Between a robot's last joint and its tool body sits a piece that joins the two and anchors the wires. Datum: the joint's axis and coupling face, z = 0, joint above.

- Joint flange: 71.88 mm across, entering 5 mm deep. Ten M3 screws on a 63 mm circle hold it, every 30° except at 0° and 180°; they reach 4.5 mm below z = 0. A radial M3 screw at 0°, z = 2.5, locates it.
- Tool body: 76 mm across, top face at z = -6, with a pocket of 54 mm and twelve M2.5 threads on the same 63 mm circle, at 15° and every 30° on.
- The flange lies flat on z = 0, so nothing may stand above it there.
- Four wires, 2.7 mm as a bundle, come down the middle and twist by 175° each way. They must be tied here with a 2.5 mm cable tie, so that no twist reaches the board below.
- Peak torque 34 N m. 500 a year.

The two screw patterns share one circle but interleave: ten M3 threads for the joint, and twelve countersunk holes for the tool body between them, 8.2 mm apart. Countersunk heads leave the coupling face flat.

I turn the ring from 6061 tube and anodise it. The plate between the faces is 6 mm thick, and the M3 threads go right through it, so the screws have their full 4.5 mm. At 1.3 N m each pulls about 2,170 N; ten on a 31.5 mm radius with friction 0.15 hold 102 N m, three times the peak.

A rim 2 mm thick and 5 high centres the joint's flange, with a spot-faced hole for the locating screw. Below, a pilot of 53.96 mm, 1.5 long, centres the tool body.

The bore is only 42 mm, so a lip reaches inward over the pocket. A 3 mm hole in it takes the cable tie, and a relief of 53 mm, 1.5 deep, lets the strap pass under the joint's flange.

The part in CadQuery (millimetres):

```python
"""Tool ring."""

import math
import cadquery as cq

SLIP = 0.04  # off a spigot
LEAD_IN = 0.5
BREAK = 0.3
CLEARANCE = {2.5: 2.9}


def polar(radius, angle):
    return radius * math.cos(math.radians(angle)), radius * math.sin(math.radians(angle))


COUPLING_ANGLES = (30, 60, 90, 120, 150, 210, 240, 270, 300, 330)  # from the locating screw
LOCATING_THREAD = 3
LOCATING_DROP = 2.5
SPOT_FACE = (6.5, 0.4)  # under the locating screw: diameter, depth

NECK = 76
SPIGOT, RECESS, COUPLING_CIRCLE, THREAD = 72, 5, 63, 3

TOOL_RING, TOOL_RING_BORE, TOOL_PILOT = 6, 42, 1.5
TOOL_TIE_ANGLE, TOOL_TIE_RELIEF = 170, (53, 1.5)  # a cable tie goes through the ring and round the wires
TOOL_TIE_CIRCLE, TOOL_TIE_HOLE = 49, 3
TOOL_POCKET = 54
TOOL_RING_COUNTERSINK = 5.8

bore, pilot, neck, spigot = TOOL_RING_BORE / 2, (TOOL_POCKET - SLIP) / 2, NECK / 2, SPIGOT / 2
low = -TOOL_RING - TOOL_PILOT
relief, deep = TOOL_TIE_RELIEF[0] / 2, TOOL_TIE_RELIEF[1]

# Half the section of the ring
part = (
    cq.Workplane("XZ")
    .polyline([
        (bore, low + BREAK),
        (bore + BREAK, low),
        (pilot - BREAK, low),
        (pilot, low + BREAK),
        (pilot, -TOOL_RING),
        (neck - BREAK, -TOOL_RING),
        (neck, -TOOL_RING + BREAK),
        (neck, RECESS),
        (spigot + BREAK, RECESS),
        (spigot, RECESS - BREAK),
        (spigot, 0),
        (relief, 0),
        (relief, -deep),
        (bore + LEAD_IN, -deep),
        (bore, -deep - LEAD_IN),
    ])
    .close()
    .revolve(360, (0, 0, 0), (0, 1, 0))
)

# Coupling, countersunk and cable tie holes
part = (
    part.copyWorkplane(cq.Workplane("XY"))
    .pushPoints([polar(COUPLING_CIRCLE / 2, a) for a in COUPLING_ANGLES])
    .hole(THREAD)
    .pushPoints([polar(COUPLING_CIRCLE / 2, 15 + 30 * k) for k in range(12)])
    .cskHole(CLEARANCE[2.5], TOOL_RING_COUNTERSINK, 90)
    .pushPoints([polar(TOOL_TIE_CIRCLE / 2, TOOL_TIE_ANGLE)])
    .hole(TOOL_TIE_HOLE)
)

# Locating hole, through the rim of the coupling's recess
result = (
    part.copyWorkplane(cq.Workplane("YZ", origin=(neck, 0, RECESS - LOCATING_DROP)))
    .pushPoints([(0, 0)])
    .cboreHole(LOCATING_THREAD + 0.1, *SPOT_FACE, depth=neck - spigot + LEAD_IN)
)
```
